Sheets with film on their upper side curl upward. We take this out by drawing the web, up to 540 mm wide, over a bar that bends it the other way. The operator turns the bar to set the effect, and it must then stay put.

Datum is the bar's axis at mid-web. The web runs under a 45 mm roller 80 mm before the axis and 5 mm below it, over the bar, and under a second one 80 mm after and 15 mm above. Its tension reaches 300 N at 30 m/min, two shifts a day.

The side plates' inner faces are at ±360 mm. Their bushes have 20 mm bore and reach out to ±373 mm. A clamp of 25 mm bore covers the near side from 335 to 360 mm. A lever with an M8 × 12 stud goes in 312 mm to the near side and swings through about 150°. Yearly need: 120.

A sharp bend needs an edge, and an adjustable one needs an edge that turns away. I mill two 45° flanks along 580 mm of a 40 mm bar. They leave a crest that keeps the bar's own curve over 2.4 mm.

With the crest up, the web slopes down by about 33° on one side and 20° on the other. Both are flatter than the flanks, so only the crest and its rounded edges touch. Turned by 45°, the bar bends the web at two edges 25 mm apart, and so less sharply.

The crest's curve turns by only 7° and the web by 53°, so the other 46° of the bend falls on the crest's two edges. Left sharp from the cutter, they would score or cut the paper. All four long edges of the flanks therefore have a 1 mm radius, polished before chroming.

At 300 N the web presses with 2 × 300 × sin 26.5° = 268 N. The milled section then sags by 268 × 733³ / (48 × 210,000 × 93,500) = 0.11 mm.

The journals are ground to 19.95 mm, with 0.3 mm of end play at each plate; a 24.95 mm neck lies in the clamp. The lever's M8 hole is in line with the crest, so the lever shows where it points. Hard chrome on C45 resists the rubbing paper.

The model, in CadQuery:

```python
"""Decurl bar. It lies along z, with mid-web at 0, the near side toward -z and the crest toward -y, which is up in the machine."""

import cadquery as cq

RUN = 0.05
IN, PLATE = 360, 10  # the side plates' inner faces from the middle; their thickness
OUT = IN + PLATE
BUSH = (20, 26, 32, 3)
FACE = 600
GUIDE_ROLLER_FACE = 580
DECURL_HANDLE_Y = -312


def stepped(start, steps, edge=0.5):
    """A shaft along z from start: steps are (diameter, z at which it ends); both ends are chamfered."""
    profile, z = [(0, start)], start
    for d, end in steps:
        profile += [(d / 2, z), (d / 2, end)]
        z = end
    profile.append((0, z))
    shaft = cq.Workplane("XZ").polyline(profile).close().revolve(360, (0, 0), (0, 1))
    return shaft.faces("<Z or >Z").edges().chamfer(edge)


bar = stepped(
    -OUT - BUSH[3],
    [
        (20 - RUN, 0.3 - IN),
        (25 - RUN, DECURL_HANDLE_Y - 14),
        (40, FACE / 2),
        (25, IN - 0.3),
        (20 - RUN, OUT + BUSH[3]),
    ],
)

handle_hole = cq.Workplane("XZ", origin=(0, -20, DECURL_HANDLE_Y)).circle(8 / 2).extrude(-16)
bar = bar.cut(handle_hole)

# the milled length, drawn as its section: crest, two 45-degree flanks and the bar's round back
x = 1.561  # half the crest, before its edges are rounded
y = (20**2 - x**2) ** 0.5
edge = (
    cq.Workplane("XY", origin=(0, 0, -GUIDE_ROLLER_FACE / 2))
    .moveTo(-x, -y)
    .threePointArc((0, -20), (x, -y))
    .lineTo(y, -x)
    .threePointArc((0, 20), (-y, -x))
    .close()
    .extrude(GUIDE_ROLLER_FACE)
    .edges("|Z")
    .fillet(1)  # the web bends over these edges; polished before chroming
)
bar = bar.cut(cq.Workplane("XY").box(50, 50, GUIDE_ROLLER_FACE)).union(edge, clean=False)

result = bar
```
